Two glazed door leaves, about 4 kg each, close the long side of a machine cabinet. They need a sill to stand on.

Datum: the cabinet's face and the middle of that side; heights are from the floor. The sill rests on a trim band at 941 mm, with M5 threads at ±320 mm, 36 mm behind the face. It ends against corner covers at ±575 mm. The leaves' undersides are at 1,015 mm, with hinge parts 3 mm high below them, and their outer faces stand 3 mm in front of the cabinet's face.

Each leaf turns on an M8 pivot screw at ±531 mm, 13 mm behind the face. Opened to 90°, it meets the head of an M5 screw at ±497 mm, 31 mm behind. A hard push there gives 325 N sideways. The sill is painted, and seen from close by. 120 a year.

The sill joins a level band to a level hinge plane 71 mm higher, so I fold it from one sheet: 2 mm DC01, 1,150 mm long, laser cut, and painted after welding to the corner covers.

The face rises straight to 982 mm, then leans out by 5 mm up to the top at 1,012 mm. The fold's outer radius of 4 mm takes 0.7 mm of that, so the upper edge stands 1.3 mm in front of the leaves. The top leaves the 3 mm that the hinges need.

The top flange ends 24 mm behind the face, enough for the pivots but not for the stops. Only there does it grow ears, 44 mm wide and reaching to 39 mm, so the rest stays narrow.

Pivot and stop screws go into pressed-in nuts, in holes of 10.5 and 6.4 mm. The foot flange is 46 mm deep with 5.5 mm holes for the band's screws.

CAD program (CadQuery, mm):

```python
"""Side sill."""

from math import atan2, pi, radians, tan
import cadquery as cq

HALF_Y, CHAMFER = 715, 130  # plan of plinth, band and hood
BAND_TOP = 941
TRIM = 2
WING, SHUT_LINE = 10, 0.5  # a corner cover's reach round its bends, and the gap to the next skin
MITRE = tan(radians(22.5))
SIDE = HALF_Y - CHAMFER  # half width of the face
FLANGE, ROW = 46, 36  # flanges at waist and roof and their screws
HOOD_SCREWS = (-320, 320)
DOOR_HALF = 543
DOOR_Z = 1015
DOOR_DEPTH = 24
DOOR_GAP = 3
PIVOT = (12, 13)
DOOR_STOP = (34, 18)
FACET_Z, FACET_RISE = 982, 5  # the cabinet's long sides lean out so far round their doors, from this height
CLINCH = {5: 6.4, 8: 10.5}  # holes for clinch nuts
CLEAR = {5: 5.5}

SILL_Z = DOOR_Z - DOOR_GAP
PIVOTS = [(s * (DOOR_HALF - PIVOT[0]), PIVOT[1]) for s in (-1, 1)]
STOP_SCREWS = [(s * (DOOR_HALF - PIVOT[0] - DOOR_STOP[0]), PIVOT[1] + DOOR_STOP[1]) for s in (-1, 1)]

upright = SIDE - WING
lean = atan2(FACET_RISE, SILL_Z - FACET_Z)
top_bend = tan(pi / 4 + lean / 2)  # setback of the top bend per unit of radius

# corners of the folded section (y, z), outside and inside the sheet
foot, foot_in = (0, BAND_TOP), (TRIM, BAND_TOP + TRIM)
knee, knee_in = (0, FACET_Z), (TRIM, FACET_Z + TRIM * tan(lean / 2))
brow, brow_in = (-FACET_RISE, SILL_Z), (-FACET_RISE + TRIM * top_bend, SILL_Z - TRIM)

piece = (
    cq.Workplane("YZ")
    .polyline([
        (FLANGE, BAND_TOP), foot, knee, brow, (DOOR_DEPTH, SILL_Z),
        (DOOR_DEPTH, SILL_Z - TRIM), brow_in, knee_in, foot_in, (FLANGE, BAND_TOP + TRIM),
    ])
    .close()
    .extrude(upright, both=True)
)
for corners, r in (((foot, knee_in, brow), 2 * TRIM), ((foot_in, knee, brow_in), TRIM)):
    for y, z in corners:
        piece = piece.edges(cq.selectors.NearestToPointSelector((0, y, z))).fillet(r)

# mitred ends of the two flanges
for z, bend_end, rim in (
    (BAND_TOP, 2 * TRIM, FLANGE),
    (SILL_Z - TRIM, -FACET_RISE + 2 * TRIM * top_bend, DOOR_DEPTH),
):
    wedge = (
        cq.Workplane("XY", origin=(0, 0, z))
        .polyline([(upright, bend_end), (SIDE, rim), (SIDE - rim * MITRE - SHUT_LINE, rim)])
        .close()
        .extrude(TRIM)
    )
    piece = piece.cut(wedge).cut(wedge.mirror("YZ"))

sill = cq.Workplane("XY", origin=(0, 0, SILL_Z))
ears = (
    sill.pushPoints([(u, v - 7) for u, v in STOP_SCREWS])
    .rect(44, 30)
    .extrude(-TRIM)
    .edges("|Z")
    .fillet(5)
)  # ears for the stop screws
piece = piece.union(ears)

piece = (
    piece.copyWorkplane(cq.Workplane("XY", origin=(0, 0, BAND_TOP + TRIM)))
    .pushPoints([(u, ROW) for u in HOOD_SCREWS])
    .hole(CLEAR[5], TRIM)
)
piece = piece.copyWorkplane(sill).pushPoints(PIVOTS).hole(CLINCH[8], TRIM)
piece = piece.copyWorkplane(sill).pushPoints(STOP_SCREWS).hole(CLINCH[5], TRIM)

result = piece
```
